- Carries the crank-side mechanism of a fishing reel. 5,000 a year; salt water.
- Datum: body centre, x toward the spool axis, front face toward the crank.
- Rests on 6 mm shoulders of three 4.3 mm studs, radius 34.5, at 80°, 228° and 292°.
- At (6, 0) an 8.6 mm pinion collar turns and slides through it.
- It holds a shaft bush with a 10.5 mm spigot at (-16.8, 0), pivot pins with 5.4 mm spigots at (-16.8, ±22.5) and posts with 3 mm spigots at (6, ±16). Bush and pins must end flush in front, where levers swing.
- Spring legs anchor at (-22.3, 18.9), 0.9 mm wire, and (-19.5, -28.4), 0.6 mm wire.
- A 4 mm coil spring along x, centred 2 mm above the front, pushes toward -x with 7 N from x = 20.3, inside a channel 4.7 mm wide and high.
- The pin at y = -22.5 takes 410 N sideways, 1.5 mm above the front.
- It fits inside a 77.58 mm bore.

Everything here stands on one flat face, so a stamped disc does the job. I use 304 stainless, 1.52 mm thick, for the salt. At 77.4 mm across it drops into its bore with 0.09 mm all round.

The return spring needs a stop. I lance a 4 mm wide tab out of the sheet and bend it up 4.2 mm above the face, which backs the whole coil, fits the channel and saves a part.

The seats for bush and pins are reamed, because they fix the shaft and lever positions. On the front they are countersunk 0.7 mm deep, so that the staked metal ends flush under the levers. That leaves 0.8 mm of straight hole: 410 N on 5.4 × 0.8 mm is about 95 MPa, before the pin's tipping is added.

The stud holes are 4.7 mm, loose on the studs, and the 10 mm hole clears the pinion collar by 0.7 mm. The spring holes are 0.4 mm over the wire, so bent legs drop in.

The model, in OpenSCAD:

```openscad
// Mechanism plate.

$fn = 96;

MODULE = 0.8;
GEAR_TEETH = 44;
PINION_TEETH = 13;
SPOOL_X = 6;
DRIVE_X = SPOOL_X - MODULE * (GEAR_TEETH + PINION_TEETH) / 2;
STUD_R = 34.5;
STUD_ANGLES = [80, 228, 292];
PLATE_T = 1.52;
PLATE_D = 77.4;
PLATE_HOLE = 10;
STUD_HOLE = 4.7;
STUB_SPIGOT = 10.5;
PIN_SEAT = 5.4;
POST_Y = 16;
POST_SPIGOT = 3;
PIVOT_Y = 22.5;
PIN_PLACES = [for (y = [PIVOT_Y, -PIVOT_Y]) [DRIVE_X, y]];
LANCE_X = 19.5;
LANCE_W = 4;
LANCE_L = 5;
TRIP_LIFT = 8.5;
PAWL_SPRING_ANGLE = -47;
TRIP_SPRING_ANGLE = -90;
LEVER_SPRING = [0.6, 2.5, 6];  // wire, radius, first leg
TRIP_SPRING = [0.9, 2.7, 6];
WIRE_PLAY = 0.4;
FLARE = 0.7;
eps = 0.01;

function polar(r, angle, at = [0, 0]) = at + r * [cos(angle), sin(angle)];

// [diameter, centre] of the hole for the first leg of a wire spring on the pin at pin
function spring_hole(spring, angle, pin) =
    [spring[0] + WIRE_PLAY, polar(spring[2], angle - 90, polar(spring[1], angle, pin))];

// Punched, drilled and countersunk holes, as [diameter, centre]
punched = [
    [PLATE_HOLE, [SPOOL_X, 0]],
    for (y = [POST_Y, -POST_Y]) [POST_SPIGOT + 0.1, [SPOOL_X, y]],
    for (a = STUD_ANGLES) [STUD_HOLE, polar(STUD_R, a)]
];
drilled = [
    spring_hole(TRIP_SPRING, TRIP_SPRING_ANGLE + TRIP_LIFT, PIN_PLACES[0]),
    spring_hole(LEVER_SPRING, PAWL_SPRING_ANGLE, PIN_PLACES[1])
];
seats = [
    [STUB_SPIGOT, [DRIVE_X, 0]],
    for (at = PIN_PLACES) [PIN_SEAT, at]
];

module hole(d) {
    translate([0, 0, -eps])
        cylinder(d = d, h = PLATE_T + 2 * eps);
}

module csk_hole(d) {
    hole(d);
    translate([0, 0, PLATE_T - FLARE])
        cylinder(r1 = d / 2, r2 = d / 2 + FLARE + eps, h = FLARE + eps);
}

module plate() {
    difference() {
        cylinder(d = PLATE_D, h = PLATE_T, $fn = 360);
        for (h = concat(punched, drilled))
            translate(h[1]) hole(h[0]);
        for (h = seats)
            translate(h[1]) csk_hole(h[0]);
    }
}

// lanced abutment of the return spring
module slot() {
    translate([LANCE_X - LANCE_L, -LANCE_W / 2, -eps])
        cube([LANCE_L, LANCE_W, PLATE_T + 2 * eps]);
}

module tab() {
    x0 = LANCE_X - PLATE_T / 2;
    x1 = LANCE_X + PLATE_T / 2;
    top = PLATE_T / 2 + LANCE_L;
    rotate([90, 0, 0])
        linear_extrude(height = LANCE_W, center = true)
            polygon([
                [x1, 0],
                [x1, top],
                [x0, top],
                for (a = [180 : 360 / $fn : 270]) polar(PLATE_T / 2, a, [LANCE_X, PLATE_T / 2])
            ]);
}

union() {
    difference() {
        plate();
        slot();
    }
    tab();
}
```
